- Keeps a walking toy's foot level. One link stands ahead of each leg's drive lever and one behind it, and together they carry the robot.
- Datum: x outward from the robot's middle; heights down from the hip axis.
- Upper pin: fixed steel, 4 mm, free from x = 26.8 to 49.
- Lower pin: 4 mm, 152 mm below, between plates at x = 29.8 and 50.2.
- Screw bosses of the shin cross the link's path 44, 74 and 96 mm down. They reach out to x = 40.8.
- Room: 4.5 mm from the link's centre line toward the lever, and out to x = 52.
- It swings ±9 degrees, 0.8 times a second.
- Load: the robot's 9.6 N may stand on one axle, 43 mm from the ankle. With links 28 mm apart, one is pushed with 9.6 × 57/28 = 20 N and the other pulled with 10 N.
- Needed: 400,000 a year, all alike.

The link is a long, thin strut with a bearing at each end. Glass-filled nylon gives the stiffness and runs on steel without bushes, and one moulding does for all four places.

The shin's bosses decide where the strut goes. They reach x = 40.8, so I set its middle at x = 44.5; being 6 mm deep, it starts at 41.5 and passes them. The hubs stay long, 22 mm above and 20 mm below, so that the offset strut cannot cock on its pins.

Its section is an H, 5.5 × 6 mm, with flanges and web of 1.6 mm. That is stiff both ways, cools evenly and draws from the mould without slides. With E at 5,000 MPa, and the flanges thinned by their draft, it would buckle at π² × 5,000 × 56/152² = 120 N, six times the load.

Bores are 4.15 mm for 4 mm near the mould's parting, and widen from there by draft. The hubs have 1.9 mm of wall at the parting.

CAD program (FreeCAD, mm):

```python
"""Levelling link. z runs up from the floor: the hip axis is at 184, the ankle at 32. y = 0 is the link's own centre line."""

import math
import FreeCAD as App
import Part
from FreeCAD import Vector

DRAFT = 1  # degrees
PIN_DRAFT = 0.6  # on bosses, ribs and bores
RUN = 0.15  # running bores over steel pins
HIP_Z = 184
ANKLE_Z = 32
FOOT_X = 40
LEVER_WEB = 1.6
FLANGE_T = 1.6
LINK_PIN_D = 4
ANKLE_PIN_D = 4
HIP_HUB = (27, 49)  # from x, to x
ANKLE_HUB_L, HUB_WALL = 20, 1.8
LINK_X, LINK_W, LINK_DEEP = 44.5, 5.5, 6


def turned(z, profile):
    """A closed profile of (radius, x), revolved about the axis along X at height z."""
    points = [Vector(x, r, z) for r, x in profile]
    flat = Part.Face(Part.makePolygon(points + points[:1]))
    return flat.revolve(Vector(0, 0, z), Vector(1, 0, 0), 360)


def taper(length, draft=PIN_DRAFT):
    return abs(length) * math.tan(math.radians(draft))


def bore(z, h0, h1, d, land, lead=0.3):
    """A bore with a lead-in at both mouths. It is d wide along its land (from, to), and drafted from there."""
    a, b = land
    wall = [(d / 2 + taper(max(a - h, h - b, 0)), h) for h in sorted({h0 + lead, a, b, h1 - lead})]
    return turned(z, [(0, h0 - lead), (wall[0][0] + 2 * lead, h0 - lead), *wall, (wall[-1][0] + 2 * lead, h1 + lead), (0, h1 + lead)])


def sleeve(z, x0, x1, parting, d):
    """A hub along X that is widest at the parting."""
    grow = taper(max(parting - x0, x1 - parting))
    return turned(z, [(0, x0), (d / 2, x0), (d / 2 + grow, parting), (d / 2, x1), (0, x1)])


def h_section(half, x, deep, web):
    """An H section that is parted in its middle, drafted both ways, from ankle to hip."""
    inner = half - FLANGE_T
    quarter = [
        (0, half),
        (deep / 2, half - taper(deep / 2, DRAFT)),
        (deep / 2, inner + taper(deep / 2, DRAFT)),
        (web / 2, inner + taper(web / 2, DRAFT)),
    ]
    side = quarter + [(u, -v) for u, v in reversed(quarter[1:])]
    outline = side + [(-u, -v) for u, v in side]
    points = [Vector(x + u, v, ANKLE_Z) for u, v in outline]
    return Part.Face(Part.makePolygon(points + points[:1])).extrude(Vector(0, 0, HIP_Z - ANKLE_Z))


def eyes(x, hip_d, ankle_play):
    """At hip and ankle: the hubs, and their bores."""
    ends = (HIP_Z, HIP_HUB, hip_d, RUN), (ANKLE_Z, (FOOT_X - ANKLE_HUB_L / 2, FOOT_X + ANKLE_HUB_L / 2), ANKLE_PIN_D, ankle_play)
    return [sleeve(z, *span, x, d + 2 * HUB_WALL) for z, span, d, _ in ends], [bore(z, *span, d + play, (x - 2, x + 2)) for z, span, d, play in ends]


half = LINK_W / 2
hubs, bores = eyes(LINK_X, LINK_PIN_D, RUN)
link = h_section(half, LINK_X, LINK_DEEP, LEVER_WEB)
link = link.fuse(hubs).removeSplitter()
link = link.cut(bores).removeSplitter()

result = link
Part.show(result)
```
